This part separates a suction fan from the collecting drum above it. It carries both and lets the air through. Datum: the common axis.

- Below: four posts with M4 threads on a 240.7 mm circle at 45°, 135°, 225° and 315°.
- Hanging below: the fan, 0.55 kg, with a 44 mm inlet on the axis and M4 threads on a 110 mm circle at 30°, 150° and 270°. Its blades turn at 12,000 rpm and begin 8.5 mm below this part, just outside the inlet's rim.
- Above: a glued foam ring, 190 mm inside and 220 mm outside, on which the drum rests. The drum's outlet is on the axis.
- Around it: a housing with a bore of 253 mm.

The drum weighs about 2 kg. When it is taken away the fan may still turn, so fingers must be kept out of the inlet. Dust and some damp. Five needed each year.

Everything that meets this part is flat or a screw, so it is a plain disc: 3 mm 5052-H32, laser-cut and anodised, with no bends or threads. Its 252 mm diameter drops into the housing with 0.5 mm all round.

A single 44 mm hole would leave the fan open to a hand. I cut seven parallel slots instead, 4 mm wide with 2 mm bars between them, which makes the guard part of the deck. The middle one is 44 mm long, and those on each side of it 42, 37 and 25 mm, to follow the round inlet. They open about 985 mm², of which some 970 mm² lie over the inlet, or 64 % of its area. That loss of suction is the price of the guard.

Four slots of 8 mm with 4 mm bars would open hardly more, 65 %, and would let a fingertip reach the blades. ISO 13857 asks for 20 mm between an 8 mm slot and a moving part, and the blades begin only 11.5 mm below the deck's top face. A 4 mm slot needs only 2 mm of distance.

Seven 4.5 mm holes take the screws: four to the posts and three to the fan. The fan's screws lie inside the foam ring and the posts' outside it, so the ring has an unbroken face to seal on.

CAD program (FreeCAD, mm):

```python
"""Fan deck."""

import math

import FreeCAD as App
import Part
from FreeCAD import Vector

CLEAR = {3: 3.4, 4: 4.5, 5: 5.5, 6: 6.6}
FAN_BASE_D = 257
FAN_WALL = 2
POST = 12
DECK_D = 252
DECK_T = 3
FAN_CIRCLE = 110
GUARD_W = 4
GUARD_SLOTS = [(-18, 25), (-12, 37), (-6, 42), (0, 44), (6, 42), (12, 37), (18, 25)]
BASE_CIRCLE = 2 * math.sqrt((FAN_BASE_D / 2 - FAN_WALL) ** 2 - (POST / 2) ** 2) - POST
POST_ANGLES = range(45, 360, 90)


def ring_of(diameter, angles):
    return [(diameter / 2 * math.cos(math.radians(a)), diameter / 2 * math.sin(math.radians(a))) for a in angles]


def base_screws():
    return ring_of(BASE_CIRCLE, POST_ANGLES)


def fan_screws():
    return ring_of(FAN_CIRCLE, (30, 150, 270))


def slot(y, length, width, height):
    r = width / 2
    x = length / 2 - r
    wire = Part.Wire([
        Part.LineSegment(Vector(-x, y - r, 0), Vector(x, y - r, 0)).toShape(),
        Part.Arc(Vector(x, y - r, 0), Vector(x + r, y, 0), Vector(x, y + r, 0)).toShape(),
        Part.LineSegment(Vector(x, y + r, 0), Vector(-x, y + r, 0)).toShape(),
        Part.Arc(Vector(-x, y + r, 0), Vector(-x - r, y, 0), Vector(-x, y - r, 0)).toShape(),
    ])
    return Part.Face(wire).extrude(Vector(0, 0, height))


deck = Part.makeCylinder(DECK_D / 2, DECK_T)
# guard over the fan's inlet; too narrow for a fingertip
cuts = [slot(y, length, GUARD_W, DECK_T) for y, length in GUARD_SLOTS]
for x, y in base_screws() + fan_screws():
    cuts.append(Part.makeCylinder(CLEAR[4] / 2, DECK_T, Vector(x, y, 0)))

result = deck.cut(cuts)
Part.show(result)
```
